You're doing the right-hand side of a control cabinet, where mains and compressed air come in. Datum: the cabinet's lower front corner, y to the rear, z up.

The welded frame behind it is 40 mm tube, 648.5 deep and 675 high over the outside. The rear sheet laps over its back end. These fittings go on it:
- main switch at y 300, z 550: a turning spindle, and two M4 screws 18 either side in y
- air service unit, 0.75 kg, at y 430, z 370: two M5 screws from inside, 55 either side in y
- M20 cable gland at y 480, z 140
- an 8 mm air tube and a 4 mm lead passing in at y 250, z 380, protected from chafing

Someone will tug on the air hose. Dry hall; 60 cabinets a year.

All the fittings fall in the open field between the tubes, so the sheet carries them alone, but they are light. 1.5 mm DC01 is enough for a 0.75 kg air unit, and its two screws 110 apart spread a tug on the hose. The sheet is laser-cut with every hole in one go, stays flat and is welded to the frame before painting.

It measures 648.5 x 675, the frame's own outline, so the rear sheet can lap its back edge and close the corner.

The holes follow the fittings. An 11 mm hole clears the switch spindle, with two of 4.5 beside it. Two 5.5 holes take the air unit's screws. The gland gets 20.2, so that its thread passes and its nut clamps. Tube and lead share one 30 mm hole with a rubber grommet, because a 1.5 mm edge would cut into both. The gland is lowest, so the mains cord hangs away from the air fittings.

The part in build123d (millimetres):

```python
"""Right skin."""

from build123d import *

CLEAR = {3: 3.4, 4: 4.5, 5: 5.5, 6: 6.6, 8: 9, 10: 11, 12: 13.5, 14: 15.5, 16: 17.5}  # clearance holes for metric screws, by thread size
GROUND = 110  # floor to the underside of the frames
SKIN = 1.5  # cabinet skins, doors and panels
HOPPER_W = 840
CABINET_RIGHT, CABINET_TOP = 1780, 785
CABINET_D = 650
HIGH = (Align.CENTER, Align.CENTER, Align.MAX)
RIGHT = Rot(0, 90, 0)
UP = Rot(0, 0, 0)
DOWN = Rot(180, 0, 0)
ORIGIN = Location()


def seats(way, *points, at=ORIGIN):
    """Seats of screws and fittings: the origin lies under the head, z points out of the work."""
    return [at * Pos(*p) * way for p in points]


def within(place, sites):
    return [place.inverse() * site for site in sites]


def block(x0, x1, y0, y1, z0, z1, mode=Mode.ADD):
    with Locations(((x0 + x1) / 2, (y0 + y1) / 2, (z0 + z1) / 2)):
        Box(abs(x1 - x0), abs(y1 - y0), abs(z1 - z0), mode=mode)


def holes(sites, d, depth):
    with Locations(*sites):
        Cylinder(d / 2, depth, align=HIGH, mode=Mode.SUBTRACT)


SWITCH, AIR_UNIT, MAINS_GLAND, AIR_GROMMET = seats(RIGHT, *[(CABINET_RIGHT, y, z) for y, z in ((300, 660), (430, 480), (480, 250), (250, 490))])
SWITCH_SCREWS = seats(UP, (0, -18, 4), (0, 18, 4), at=SWITCH)
AIR_UNIT_SCREWS = seats(DOWN, (0, -55, -SKIN), (0, 55, -SKIN), at=AIR_UNIT)
SIDE_SKINS = [Pos(HOPPER_W, 0, GROUND), Pos(CABINET_RIGHT - SKIN, 0, GROUND)]

with BuildPart() as skin:
    block(0, SKIN, 0, CABINET_D - SKIN, 0, CABINET_TOP - GROUND)
    holes(within(SIDE_SKINS[1], [AIR_GROMMET]), 30, SKIN)
    holes(within(SIDE_SKINS[1], [MAINS_GLAND]), 20.2, SKIN)
    holes(within(SIDE_SKINS[1], [SWITCH]), 11, SKIN)
    holes(within(SIDE_SKINS[1], SWITCH_SCREWS), CLEAR[4], 4 + SKIN)
    holes(within(SIDE_SKINS[1], AIR_UNIT_SCREWS), CLEAR[5], SKIN)

result = skin.part
```
